In a motor's holding brake, this disc carries a friction ring on each side, 43.8 mm outside, 37 mm inside and 0.7 mm thick, and passes their torque to a hub on the shaft. The hub, on the same axis, has 17 involute teeth of module 0.8 and 20° pressure angle, 15.2 mm over the tips, and the disc must slide along them freely, since the plates either side stand 2.5 mm apart when the brake is open. It holds 3.3 N m and may slip at 4.8 N m, turns at up to 2,950 rpm when open, works in dry indoor air, and is needed 3,000 times a year.

The two friction rings use 1.4 mm of the 2.5 mm opening. A core of 1 mm leaves 0.1 mm to run free.

At 4.8 N m the spline carries 4,800 / 6.8 = 706 N at its pitch radius, or 42 N a tooth. Each tooth bears over 1.44 mm of height and 1 mm of thickness, so the pressure is 29 MPa if all share, and still about 115 MPa if only a quarter do. Steel 1 mm thick is enough.

I use stainless 430, which needs no plating under the bonded rings or on the sliding flanks. The disc is blanked and pierced in one stroke, and the spline is broached through a stack of cores. Each flank has 0.05 mm of play so that the disc floats, and the tooth spaces clear the hub's tips by 0.15 mm. The rim matches the rings at 43.8 mm.

The model, in CadQuery:

```python
"""Disc core."""

import math
import cadquery as cq

DISC_D = 43.8
CORE_T = 1
SPLINE_MODULE = 0.8
SPLINE_TEETH = 17
SPLINE_ANGLE = 20
SPLINE_PLAY = 0.05
SPLINE_D = SPLINE_MODULE * (SPLINE_TEETH + 2)


def polar(radius, angle):
    return radius * math.cos(math.radians(angle)), radius * math.sin(math.radians(angle))


def spline_outline(root, tip, play=0.0):
    """Involute teeth between two radii, each flank grown by play; a tooth lies on +x."""
    pitch = SPLINE_MODULE * SPLINE_TEETH / 2
    base = pitch * math.cos(math.radians(SPLINE_ANGLE))
    middle = (base + tip) / 2
    involute = lambda r: math.tan(a := math.acos(min(base / r, 1))) - a
    half = lambda r: math.degrees(math.pi / 2 / SPLINE_TEETH + play / pitch + involute(pitch) - involute(r))
    step = 360 / SPLINE_TEETH
    outline = cq.Workplane("XY").moveTo(*polar(root, -half(base)))
    for k in range(SPLINE_TEETH):
        at = k * step
        outline = (
            outline.lineTo(*polar(base, at - half(base)))
            .threePointArc(polar(middle, at - half(middle)), polar(tip, at - half(tip)))
            .threePointArc(polar(tip, at), polar(tip, at + half(tip)))
            .threePointArc(polar(middle, at + half(middle)), polar(base, at + half(base)))
            .lineTo(*polar(root, at + half(base)))
            .threePointArc(polar(root, at + step / 2), polar(root, at + step - half(base)))
        )
    return outline.close()


def disc_spline():
    return spline_outline(SPLINE_D / 2 - 1.8 * SPLINE_MODULE, SPLINE_D / 2 + 0.15, SPLINE_PLAY)


result = (
    cq.Workplane("XY")
    .circle(DISC_D / 2)
    .extrude(CORE_T)
    .cut(disc_spline().extrude(CORE_T))
)
```
